- A slip ring stands still in a robot's hollow turning joint. This part makes its rotor follow the turning flange above, so that the rotor's leads aren't twisted.
- Rotor head: 20 mm across, with two flats 16 apart. It reaches from 3 mm above the flange's underside to 11.5 below.
- Flange: flat underside, bore 25, two M3 threads 36 apart, on the line square to the flats.
- The two axes may be a few tenths apart.
- Load: brush friction only; up to 173 degrees each way.
- Room under the flange: 80 mm across, 10 deep.
- 150 a year.

Brush friction is tiny, so the part needs no thickness for strength; what matters is that it never pushes the rotor sideways. A flat disc does it: 1.9 mm aluminium sheet, laser-cut in one pass with all its holes.

The opening copies the rotor's head with 0.6 mm of play all round: 21.2 across and 17.2 between the flats. The flats drive the rotor, while the play is there to absorb the offset between the axes, so that the slip ring's own bearings aren't loaded. The 3.4 mm holes let the disc sit 0.2 off centre on its M3 screws, which leaves 0.4 for the axes. A play of 0.4 would leave only 0.2, and with the axes 0.3 apart the disc would push the rotor 0.1 sideways. The price is a little lost angle, which a slip ring doesn't mind.

The disc is 48 mm across. That leaves 4.3 mm of metal outside the two 3.4 mm screw holes and 7.7 between them and the opening. Under the flange it takes 1.9 of the 10 mm, with room for button heads.

CAD program (CadQuery, mm):

```python
"""Slip ring dog. Under the foot flange, it takes the slip ring's rotor round by its flats, with play, so that the leads carry no torque.
z = 0 is its lower face; the flange's underside lies on its upper face, at z = 1.9."""

import cadquery as cq


def grid(us, vs):
    return [(u, v) for u in us for v in vs]


def both(*sizes):
    """Each size to either side of the middle."""
    return [side * size for size in sizes for side in (-1, 1)]


CLEARANCE = {2: 2.4, 2.5: 2.9, 3: 3.4, 4: 4.5, 5: 5.5, 6: 6.6, 8: 9}  # ISO 273 medium
SHEET = 1.9
SLIP_HEAD = (20, 73)
SLIP_FLATS = 16
SLIP_PLAY = 0.6  # all round: 0.2 for the disc's place on its screws, 0.4 for the offset between the axes
SLIP_DOG_D, SLIP_DOG_HOLES = 48, grid(both(18), [0])


def two_flats(d, across, height):
    """A round bar with a flat to each side in x, standing on z = 0."""
    return (
        cq.Workplane("XY")
        .circle(d / 2)
        .extrude(height)
        .intersect(cq.Workplane("XY").rect(across, 2 * d).extrude(height))
    )


result = (
    cq.Workplane("XY")
    .circle(SLIP_DOG_D / 2)
    .pushPoints(SLIP_DOG_HOLES)
    .circle(CLEARANCE[3] / 2)
    .extrude(SHEET)
    .cut(two_flats(SLIP_HEAD[0] + 2 * SLIP_PLAY, SLIP_FLATS + 2 * SLIP_PLAY, SHEET))
)
```
